This rotor turns at 1,440 rpm in a vane pump's second stage and passes drive on to the oil pump. Along the shaft from the chamber's front end, the chamber runs from 0 to 20 mm, with its wall 30 mm above the axis at the nearest point; clearance there is 0.045 mm and at each end 0.04. Bearings of 18 mm bore, with 0.03 mm of clearance on the journals, lie at −12 to 0 and from 20 on. It is driven by a slot 6 mm wide in the other rotor, face at 32 and floor at 37, with up to 6.6 N·m. In front, a lip seal for an 18 mm shaft comes before the oil pump's pocket, at −28 to −23, where a blade 3.9 mm thick and 4.9 mm long must slide across the shaft. Two vanes, 7.94 mm thick and 20 mm high, slide 10 mm and are pushed apart by one 4.2 mm spring. Make 3,000 a year.

The clearances give a body of 59.91 × 19.92 mm and journals of 17.97 mm. Body and journals are one piece of 42CrMo4, turned, slotted, nitrided for wear, and ground between centres. The front centre hole lies in the floor of the blade's slot, where an ordinary 60° centre would jam on the slot's edges, so grind with one whose point is slimmed to 3.8 mm over the first 9 mm from its tip: it passes 5 mm of slot and enters the hole by 2.9 mm.

The vane slots are 8 mm wide and end 9.5 mm from the axis. A vane pushed fully in reaches 10 mm, and the floor stays 0.5 mm above the journals, so a saw can run straight through without touching them. A 5 mm cross hole takes the spring.

At the rear, a tang 5.94 mm thick and 5 mm long enters the driving slot and stops 0.3 mm short of its floor. At 6.6 N·m its torsion stress is 6,600 ÷ (0.26 × 15 × 5.94²) = 48 MPa, which is low for this steel. It is necked to 16 mm, clear of the bearing.

The front end stops 0.1 mm short of the pump's cover and has a slot 4 mm wide and 5 mm deep for the blade. Grooves 2 mm wide beside the body let the wheel run out.

The part in CadQuery (millimetres):

```python
"""Second rotor."""

from math import radians, tan
import cadquery as cq

ROTOR_D = 60
SEAL_GAP = 0.045
END_GAP = 0.04
END_PLATE_T, CENTRE_T, SECOND_L = 12, 32, 20
JOURNAL_D = 17.97
SLOT_W = 8
SLOT_FLOOR = 9.5
SPRING_HOLE = 5
TANG_W, TANG_L, TANG_PLAY, TANG_D, FIRST_STUB, RELIEF, CENTRE_HOLE = 6, 5, 0.06, 16, 20, (2, 0.3), 3.4
OILER_T = 16
OILER_DEPTH = 5
BLADE = (20.9, 4)
ABOVE = (True, True, False)


def turned(points):
    """A body of revolution about z from (radius, z) corners."""
    return cq.Workplane("XZ").polyline(points).close().revolve(360, (0, 0, 0), (0, 1, 0))


SECOND_ENDS = (0.1 - END_PLATE_T - OILER_T, SECOND_L + CENTRE_T - FIRST_STUB + TANG_L - 0.3)
NECK = [(TANG_D / 2 - 0.3, 0), (TANG_D / 2, 0.3), (TANG_D / 2, TANG_L), (JOURNAL_D / 2, TANG_L + 1)]
SECOND_TAIL = [(r, SECOND_ENDS[1] - z) for r, z in NECK]
SECOND_NOSE = [(JOURNAL_D / 2 - 0.3, SECOND_ENDS[0]), (JOURNAL_D / 2, SECOND_ENDS[0] + 0.3)]
CENTRE_DEPTH = CENTRE_HOLE / 2 / tan(radians(30))


def rotor_outline(length, nose, tail):
    """The corners of the outside, from the front face to the rear one."""
    journal, relief, body = JOURNAL_D / 2, JOURNAL_D / 2 - RELIEF[1], ROTOR_D / 2 - SEAL_GAP
    z0, z1 = END_GAP, length - END_GAP
    return [*nose, (journal, z0 - RELIEF[0]), (relief, z0 - RELIEF[0]), (relief, z0), (body, z0),
            (body, z1), (relief, z1), (relief, z1 + RELIEF[0]), (journal, z1 + RELIEF[0]), *tail[::-1]]


def rotor_blank(length, nose, tail, slot):
    """With a centre hole at each end; the front one lies in the floor of a slot of that depth."""
    r, front, rear = CENTRE_HOLE / 2, nose[0][1], tail[0][1]
    return turned([(0, front + slot + CENTRE_DEPTH), (r, front + slot), (r, front),
                   *rotor_outline(length, nose, tail), (r, rear), (0, rear - CENTRE_DEPTH)])


front, rear = SECOND_ENDS
vane_slots = (
    cq.Workplane("XY")
    .pushPoints([(0, side * (SLOT_FLOOR + ROTOR_D / 2)) for side in (1, -1)])
    .box(SLOT_W, ROTOR_D, SECOND_L, centered=ABOVE)
)
spring_hole = (
    cq.Workplane("XZ")
    .center(0, SECOND_L / 2)
    .circle(SPRING_HOLE / 2)
    .extrude(ROTOR_D / 2, both=True)
)
tang_sides = (
    cq.Workplane("XY", origin=(0, 0, rear - TANG_L))
    .pushPoints([(side * (TANG_W - TANG_PLAY + JOURNAL_D) / 2, 0) for side in (1, -1)])
    .box(JOURNAL_D, ROTOR_D, TANG_L, centered=ABOVE)
)
oiler_slot = cq.Workplane("XY", origin=(0, 0, front)).box(BLADE[1], ROTOR_D, OILER_DEPTH, centered=ABOVE)

result = (
    rotor_blank(SECOND_L, SECOND_NOSE, SECOND_TAIL, OILER_DEPTH)
    .cut(vane_slots)
    .cut(spring_hole)
    .cut(tang_sides)
    .cut(oiler_slot)
)
```
